Heights are from the base, on the dial's vertical axis. This ring closes the top of an indexer's housing and holds the dial's upper bearing and oil seal; 600 a year. The housing has a 120 mm bore below a ledge at 115, 150.5 mm across, with six M5 threads on 130 at 0, 50, 130, 180, 225 and 315°. A shim, nominally 0.6 mm, lies on the ledge. The bearing, 65 x 90 x 17, stands from 97 to 114; its outer ring is pushed up and takes 5,250 N sideways. The seal is 80 x 100 x 7. Above 125.5 turns the dial's flange. A collar on the turning hub, 89.5 mm across, reaches from 91 to 94. A cam 90 mm across, with a waist of 40 mm radius, turns 80 mm in front at height 60. Grease arrives from the back at 106.5. The ring must come out again for service.

Bearing seat, seal seat and housing spigot must share one axis, so the ring is turned from thick C45 tube and its seats ground. The spigot, 119.97 mm, carries the side load into the housing and has an O-ring. The bearing's outer ring is pressed into 89.98 mm, against a shoulder at 114.

Below the spigot a skirt tapers from 116 to 96 mm. Left at 116 mm down to its end at 92, it would strike the cam's waist. Its 90.5 mm bore runs 0.5 mm clear of the hub's collar, which holds the grease in.

A 2.5 mm hole from the back meets a 3 mm riser that brings grease above the bearing. The uneven screw angles let the ring fit only one way, so this passage always meets its feed. Two M5 jacking holes push the ring out. The top, at 125, clears the turning flange by 0.5 mm.

The part in OpenSCAD (millimetres):

```openscad
// Seal retainer.

$fn = 96;

CLEARANCE = 5.5;  // M5
COUNTERBORE = 9.5;
RUN_OUT = 2;  // depth of the grease riser below the axis of the hole it meets
GROOVE_W = 3;
GROOVE_DEPTH = 1.5;
SHIM = 0.6;  // ground to suit each unit, from 0.2 to 1.1
SLIP = 0.03;  // play of a spigot in its bore
LEAD_IN = 0.8;  // chamfer at the mouth of the seal's seat
UPPER_BEARING = [65, 90, 17];  // ISO 355 32913
UPPER_SEAT_D = 89.98;
CUP_SHOULDER = 3;
OUTPUT_SEAL = [80, 100, 7];
OPENING_D = 120;
LEDGE_Z = 115;
GREASE_Z = 106.5;
UPPER_Z = 97;
UPPER_TOP = UPPER_Z + UPPER_BEARING[2];
DAM_D = 89.5;
BEVEL = 1;
RING_D = 150;
RING_TOP = 125;
OUTPUT_SEAL_Z = RING_TOP - OUTPUT_SEAL[2];
RING_SPIGOT_D = OPENING_D - SLIP;
RING_SPIGOT_Z = 103;
RING_GROOVE_Z = 112.5;
RING_PCD = 130;
RING_HEAD_Z = 119.5;
RING_Z = 92;
SKIRT_D = 96;
SKIRT_ROOT_D = 116;
SKIRT_BORE = DAM_D + 1;
RING_ANGLES = [-45, 0, 50];  // of its screws on each side: none over the cam, and it fits one way only
GREASE_D = 2.5;  // passage from the nipple to the top of the bearing
GREASE_RISER_D = 3;
GREASE_R = 48;
GREASE_IN = RING_SPIGOT_D / 2 - GREASE_R;
GREASE_UP = OUTPUT_SEAL_Z - GREASE_Z + RUN_OUT;
eps = 0.01;

function ring_groove(d, z) =
    let (root = round(d) - 2 * GROOVE_DEPTH)
    [[d, z - GROOVE_W / 2], [root, z - GROOVE_W / 2], [root, z + GROOVE_W / 2], [d, z + GROOVE_W / 2]];

UPPER_RELIEF = UPPER_BEARING[1] - 2 * CUP_SHOULDER;

// Rows of [diameter, z, chamfer]
RING_OUTSIDE = [
    [SKIRT_D, RING_Z],
    [SKIRT_ROOT_D, RING_SPIGOT_Z],
    [RING_SPIGOT_D, RING_SPIGOT_Z, 0.5],
    each ring_groove(RING_SPIGOT_D, RING_GROOVE_Z),
    [RING_SPIGOT_D, LEDGE_Z + SHIM],
    [RING_D, LEDGE_Z + SHIM, 0.5],
    [RING_D, RING_TOP, BEVEL]
];
RING_INSIDE = [
    [SKIRT_BORE, RING_Z, 0.3],
    [SKIRT_BORE, UPPER_Z],
    [UPPER_SEAT_D, UPPER_Z + BEVEL],
    [UPPER_SEAT_D, UPPER_TOP],
    [UPPER_RELIEF, UPPER_TOP],
    [UPPER_RELIEF, OUTPUT_SEAL_Z],
    [OUTPUT_SEAL[1], OUTPUT_SEAL_Z],
    [OUTPUT_SEAL[1], RING_TOP, LEAD_IN]
];

function toward(p, q, distance) = p + distance * (q - p) / norm(q - p);

// The closed half section (radius, z) of a turned piece, with its chamfers cut.
function outline(outside, inside) =
    let (
        rows = [each outside, for (k = [len(inside) - 1 : -1 : 0]) inside[k]],
        points = [for (row = rows) [row[0] / 2, row[1]]],
        n = len(rows)
    )
    [for (k = [0 : n - 1])
        each len(rows[k]) > 2
            ? [toward(points[k], points[(k + n - 1) % n], rows[k][2]),
               toward(points[k], points[(k + 1) % n], rows[k][2])]
            : [points[k]]];

module sink(d, depth) {
    translate([0, 0, -depth])
        cylinder(d = d, h = depth + eps);
}

module ring() {
    difference() {
        rotate_extrude($fn = 360)
            polygon(outline(RING_OUTSIDE, RING_INSIDE));

        // Screws
        for (angle = RING_ANGLES, way = [1, -1])
            translate([way * RING_PCD / 2 * cos(angle), RING_PCD / 2 * sin(angle), RING_TOP]) {
                sink(CLEARANCE, RING_TOP - LEDGE_Z);
                sink(COUNTERBORE, RING_TOP - RING_HEAD_Z);
            }

        // Jack holes
        for (way = [1, -1])
            translate([0, way * RING_PCD / 2, RING_TOP])
                sink(5, RING_TOP - LEDGE_Z);

        // Grease passage
        translate([0, RING_SPIGOT_D / 2, GREASE_Z])
            rotate([-90, 0, 0])
                sink(GREASE_D, GREASE_IN);
        translate([0, GREASE_R, OUTPUT_SEAL_Z])
            sink(GREASE_RISER_D, GREASE_UP);
    }
}

ring();
```
